- A stub on the side of a rover's frame wall. Two carry a chain tensioner's wheel; two carry the rubber bushes of a gearmotor's torque arm.
- Datum: the wall's face, on the pin's axis.
- The 6 mm wall has a 9 mm slot. An M8 × 16 square-neck bolt comes through it from behind.
- The tensioner's bearing has a 12 mm bore, is 10 mm wide and starts at 16.5 mm. Its inner ring is 18.3 mm in diameter; the turning hub round it is 32 mm.
- The bushes have the same bore and take up the same width.
- Load: up to 1,250 N across the pin, at the bearing's middle.
- A hand spanner must reach it from above, inside a narrow bay.
- 240 a year.

Nobody can get a key onto the end of a pin in a narrow bay, so the pin is its own nut. I turn it from 24 mm hexagon bar; a spanner holds the flats from above, and the bolt's square neck stays still in the slot. Stainless 303 machines freely and does not rust.

The hexagon is also the foot. Across a 9 mm slot it bears on 7.5 mm of wall at each side. It stops at 15 mm. A 15.5 mm collar goes on to 16.5 mm and touches only the bearing's inner ring, so the turning hub runs 1.5 mm clear.

The load acts 5 mm from the root of the 12 mm journal: 6.3 N·m, or 37 MPa. A groove just past the bearing takes a clip.

The M8 thread is 13 mm deep. Through a 6 mm wall the bolt enters by 10 mm, so it clamps before it bottoms.

The model, in FreeCAD:

```python
"""Wall pin. Carries the idler sprocket, or the torque arm's bushes. It is the nut of its own bolt: the hexagon bridges the wall's slot, and a spanner reaches it from above."""

import math

import FreeCAD as App
import Part
from FreeCAD import Vector

CORE = {6: 5, 8: 6.8}  # tapping drills
SLIP = 0.03
IDLER_W = 10
PIN_D, PIN_HEX, PIN_HEX_L, PIN_COLLAR_D, PIN_COLLAR_L, PIN_L, PIN_GROOVE, PIN_TAP, PIN_DRILL = 12, 24, 15, 15.5, 16.5, 31, (9, 1.15), 13, 15


def turned(points):
    """Half a section (r, z), revolved about z."""
    corners = [Vector(r, 0, z) for r, z in points]
    section = Part.Face(Part.makePolygon(corners + corners[:1]))
    return section.revolve(Vector(0, 0, 0), Vector(0, 0, 1), 360)


def blind_thread(d, mouth, way, tap, drill):
    """(r, z) of a blind tapped hole, from the drill's point to the mouth."""
    core = CORE[d] / 2
    return [(r, mouth + way * depth) for r, depth in ((0, drill + 0.36 * core), (core, drill), (core, tap), (d / 2, tap), (d / 2, 0))]


PIN_GROOVE_Z = PIN_COLLAR_L + IDLER_W + 0.3

journal, shoulder, groove = (PIN_D - SLIP) / 2, PIN_COLLAR_D / 2, PIN_GROOVE_Z
body = turned([(0, 0), (shoulder, 0), (shoulder, PIN_COLLAR_L), (journal, PIN_COLLAR_L), (journal, groove), (PIN_GROOVE[0] / 2, groove), (PIN_GROOVE[0] / 2, groove + PIN_GROOVE[1]),
               (journal, groove + PIN_GROOVE[1]), (journal, PIN_L - 1), (journal - 1, PIN_L), (0, PIN_L)])
bore = turned([*blind_thread(8, 0, 1, PIN_TAP, PIN_DRILL), (0, 0)])

hex_r = PIN_HEX / 2 / math.cos(math.radians(30))
corners = [Vector(hex_r * math.cos(math.radians(60 * i)), hex_r * math.sin(math.radians(60 * i)), 0) for i in range(6)]
hexagon = Part.Face(Part.makePolygon(corners + corners[:1])).extrude(Vector(0, 0, PIN_HEX_L))

pin = hexagon.fuse(body).cut(bore).removeSplitter()

result = pin
Part.show(result)
```
